- Carries the flight electronics in a drone's nose, and lets them be taken out together for repair.
- Datum: centre of the flight controller; x fore and aft, y across.
- Modules, all stuck down on damping pads: controller 68 × 46 mm at the centre; two modules of 50 × 28 mm at y = ±46. Together they weigh 128 g.
- Below: four M3 standoffs, 10 mm high, at (±32, ±42). Screws enter from above, with 5.7 mm heads.
- Room: 50 mm forward, 42 mm aft and 85 mm to each side. Leads drop past the rear edge.
- Rotor vibration; damp air inside a closed cover.
- 200 a year.

The modules are light and stuck down, so a flat plate is enough. Laser-cut 5052 needs no tool, is stiff for its weight and takes an anodised finish against damp.

It measures 76 × 132 mm. That leaves 4 mm beyond the controller at front and rear, and 6 mm beyond the outer modules at the sides, so every adhesive pad is fully supported. It also stays 4 mm clear of the room's rear limit, where the leads pass.

At 1.5 mm thick it weighs about 40 g. The four 3.4 mm holes lie beside the outer modules, and the screw heads clear them by about 4 mm. A screwdriver therefore reaches all four with the electronics in place, and the loaded plate lifts out as one. The corners are rounded to 6 mm so that they don't catch on leads. That leaves the laser-cut edges sharp, so they are deburred all round before anodising, above all at the rear, where the leads drop.

CAD program (OpenSCAD, mm):

```openscad
// Avionics plate.

$fn = 96;

CLEAR_3 = 3.4;  // clearance hole
SHEET_T = 1.5;
AVIONICS_SIZE = [76, 132];
AVIONICS_SCREWS = [for (x = [-32, 32], y = [-42, 42]) [x, y]];
CORNER_R = 6;
eps = 0.01;

module rounded_rectangle(size, r) {
    offset(r = r)
        square([size[0] - 2 * r, size[1] - 2 * r], center = true);
}

module plate() {
    difference() {
        linear_extrude(height = SHEET_T)
            rounded_rectangle(AVIONICS_SIZE, CORNER_R);
        for (p = AVIONICS_SCREWS)
            translate([p[0], p[1], -eps])
                cylinder(h = SHEET_T + 2 * eps, d = CLEAR_3);
    }
}

plate();
```
